- Inside a cable gland on a solar panel's junction box, this part drives the rubber seal home and grips the cable, so that a 50 N pull in any direction never reaches the solder.
- Yearly need: 40,000.
- Datum: the mouth of the gland's neck, on its axis; outwards is positive.
- Neck: flat mouth, 14 mm outside. Its seat is 9 mm wide there and narrows inwards by 6 degrees per side.
- Seal: a rubber sleeve, at first flush with the mouth. It must end exactly 3 mm deeper, however hard the fitter tightens.
- Nut, once against its own stop: 12.3 mm of free width inside its thread, up to an inner floor at +1.35 mm. Beyond that, a cone narrows outwards by 20 degrees per side, is 6.4 mm wide at +7 mm and ends at +8 mm.
- Cable: 5 mm across, pushed in from outside while the nut is loose.
- Outdoors in salt air, -30 to 80 C.

Two jobs, seal depth and cable grip, are given to opposite ends of one moulding. Flame-retardant PA6 is tough enough for fingers that must spread, and doesn't corrode.

- **Spigot:** 3 mm long, with the seat's 6 degree taper and 0.15 mm of clearance all round. An 11.5 mm flange then lands on the neck's mouth, so the seal's travel is fixed by the part and not by the fitter.
- **Fingers:** six, 5.8 mm long, parted by 1 mm slits. Their tips match the nut's 20 degree cone. An outward pull draws them further into it and tightens the grip.
- **Teeth:** each finger's tooth reaches 0.35 mm into the jacket. The outer flank is shallow, to let the cable in; the inner one is 45 degrees, against pull-out. Entry briefly strains a finger, 1.2 mm deep over its curve, by about 1.5 x 1.2 x 0.35/4.6² = 3%.
- **Mould:** the bore narrows towards the teeth, and the lead-in opens the other way. Core and cavity meet at the teeth, so neither side needs a slide.

The 50 N grip is to be tested.

The model, in CadQuery:

```python
"""Gland collet. z = 0 lies on the neck's mouth. The lead spreads its fingers; the nut's cone shuts them again, with their teeth in the jacket."""

from math import radians, tan
import cadquery as cq

DRAFT = 1
ROOT_R = 0.4
PLAY = 0.15
SLOPE = tan(radians(DRAFT))
SEAT_D = 9
SEAT_A = 6
SEAT_SLOPE = tan(radians(SEAT_A))
COLLET_D, COLLET_BORE, COLLET_L, SPIGOT_L, FLANGE_D, FLANGE_T = 7.8, 5.7, 7, 3, 11.5, 1.2
FINGERS, SLIT_W, TIP_D, TIP_L, TIP_A, BITE = 6, 1, 6.4, 1.2, 20, 0.35
TIP_SLOPE = tan(radians(TIP_A))
CABLE_D = 5

r, bore, cable, spigot, tooth = COLLET_D / 2, COLLET_BORE / 2, CABLE_D / 2, SEAT_D / 2 - PLAY, COLLET_L - TIP_L
collet = (
    cq.Workplane("XZ")
    .polyline([
        (bore + (SPIGOT_L + FLANGE_T) * SLOPE, -SPIGOT_L), (spigot - SPIGOT_L * SEAT_SLOPE, -SPIGOT_L), (spigot, 0),
        (FLANGE_D / 2, 0), (FLANGE_D / 2, FLANGE_T), (r + ROOT_R, FLANGE_T), (r, FLANGE_T + ROOT_R),
        (TIP_D / 2 + TIP_L * TIP_SLOPE, tooth), (TIP_D / 2, COLLET_L), (cable, COLLET_L),
        (cable - BITE, tooth + BITE), (cable - BITE, tooth), (cable, tooth - BITE), (bore, FLANGE_T),
    ])
    .close()
    .revolve(360, (0, 0, 0), (0, 1, 0))
)
slits = (
    cq.Workplane("XY", origin=(0, 0, FLANGE_T))
    .polarArray(bore, 0, 360, FINGERS)
    .rect(bore, SLIT_W)
    .extrude(COLLET_L, taper=-DRAFT / 2)
)

result = collet.cut(slits)
```
